Inside an oil-filled subsea actuator, this shaft joins a motor's magnet ring to a strain wave reducer, and carries a brake disc and an encoder ring at up to 1,450 rpm and 8 N m; 16 are needed a year. Measured from the reducer's input face, which has a 52 mm bore and three M4 threads on a 61 mm circle, the magnet ring (bore 72 mm) lies at 0 to 25 mm, a 25 × 37 × 7 mm bearing at 33 to 40, the brake disc (14 mm bore with a flat 6 mm from the axis) at 44 to 55, and the encoder ring (14 mm bore) at 70.6 to 73.6. A 6 mm rod from the output must pass through to the far end, in a bush of 8 mm outside diameter, with a magnet that a sensor reads there, and a bulkhead begins at 33 mm.

All the neighbours sit on one axis, so this is one turned piece, which steps down from the magnet ring toward the tail. I take 316 because it is non-magnetic and leaves the fields of the encoder's magnets alone.

A 51.95 mm spigot, 4 mm long, centres it in the reducer. The magnet ring is glued on a 71.95 mm drum against a 76 mm rim. Three 4.5 mm holes run right through drum and rim, so the M4 screws go in from behind, and their heads stay clear of the bulkhead.

The bearing's journal is 25.01 mm, a light press. Behind it the 13.95 mm tail has one milled flat for the brake disc. An 8 mm bore through everything takes the rod and its bush. With 5 N m from the brake, the hollow tail sees only about 14 MPa, where the flat leaves 2 mm of wall.

CAD program (FreeCAD, mm):

```python
"""Drive rotor shaft. z = 0 is the reducer's seat in the housing; the reducer's input face lies at z = -52, and the tail points toward -z."""

import math
import FreeCAD as App
import Part
from FreeCAD import Vector

CLEAR = {3: 3.4, 4: 4.5, 5: 5.5, 6: 6.6, 8: 9, 10: 11, 12: 13.5}  # ISO 273, medium
PLAY = 0.05  # off a pilot or a shaft's seat
LEAD_IN = 0.5
STANDOFF = 8
BEARING_BORE = 25
BEARING_W = 7
BULKHEAD = 10
JOURNAL_D = BEARING_BORE + 0.01
TAIL_D = 14
TAIL_FLAT = 6
ROD_BUSH = 8
MAGNET_GAP = 1.4
REAR_T = 6


class Actuator:
    """The sizes of one oil-filled rotary actuator, and the levels that follow from them."""

    def __init__(self, depth, bore, in_z, in_pcd, in_screw, face, room, stack, winding, rotor_bore, brake_l):
        self.bore = bore
        self.in_z = in_z
        self.in_pcd = in_pcd
        self.in_screw = in_screw
        self.rotor_bore = rotor_bore
        self.winding_top = -depth - 1.5
        self.stack_top = self.winding_top - (winding - stack) / 2
        self.stack_low = self.stack_top - stack
        self.wall_top = self.winding_top - winding - 1.5
        self.wall_low = self.wall_top - BULKHEAD
        self.brake_low = self.wall_low - brake_l
        self.board_z = self.brake_low - STANDOFF
        self.magnet_z = self.board_z + MAGNET_GAP
        self.end = self.board_z - room
        self.rear = self.end - REAR_T
        self.width = face - self.rear


BIG_MOTOR = dict(stack=25, winding=38, rotor_bore=72, brake_l=24)
DRIVE = Actuator(depth=44, bore=52, in_z=-52, in_pcd=61, in_screw=(4, 35), face=58, room=16, **BIG_MOTOR)
UP = Vector(0, 0, 1)


def polar(r, angle, centre=(0, 0)):
    return centre[0] + r * math.cos(math.radians(angle)), centre[1] + r * math.sin(math.radians(angle))


def circle(d, count, start=0, centre=(0, 0)):
    return [polar(d / 2, start + 360 * k / count, centre) for k in range(count)]


def level(spots, z):
    return [Vector(x, y, z) for x, y in spots]


def turned(*points):
    """The half section of a turned piece from (diameter, z) corners; a third number chamfers that corner."""
    spots, path = [Vector(p[0] / 2, 0, p[1]) for p in points], []
    for k, (spot, point) in enumerate(zip(spots, points)):
        neighbours = spots[k - 1], spots[(k + 1) % len(spots)]
        path += [spot + (n - spot).normalize() * point[2] for n in neighbours] if len(point) > 2 else [spot]
    return Part.Face(Part.makePolygon(path + path[:1]))


def drill(shape, spots, out, d, depth):
    """Holes into a face that looks along out."""
    return shape.cut([Part.makeCylinder(d / 2, depth, spot, out * -1) for spot in spots])


a = DRIVE

drum, back, journal = a.rotor_bore - PLAY, a.stack_low - 2, a.wall_top - BEARING_W - 1
shaft = turned((ROD_BUSH, a.in_z + 4), (a.bore - PLAY, a.in_z + 4, LEAD_IN), (a.bore - PLAY, a.in_z), (drum, a.in_z, LEAD_IN), (drum, a.stack_low),
               (a.rotor_bore + 4, a.stack_low), (a.rotor_bore + 4, back), (BEARING_BORE + 3, back), (BEARING_BORE + 3, a.wall_top), (JOURNAL_D, a.wall_top),
               (JOURNAL_D, journal, LEAD_IN), (TAIL_D - PLAY, journal), (TAIL_D - PLAY, a.magnet_z, LEAD_IN), (ROD_BUSH, a.magnet_z))
shaft = shaft.revolve(Vector(0, 0, 0), UP, 360)
shaft = drill(shaft, level(circle(a.in_pcd, 3), a.in_z), UP, CLEAR[a.in_screw[0]], a.in_z - back)
shaft = shaft.cut(Part.makeBox(TAIL_D, TAIL_D, a.width, Vector(TAIL_FLAT, -TAIL_D / 2, journal - 1 - a.width)))

result = shaft
Part.show(result)
```
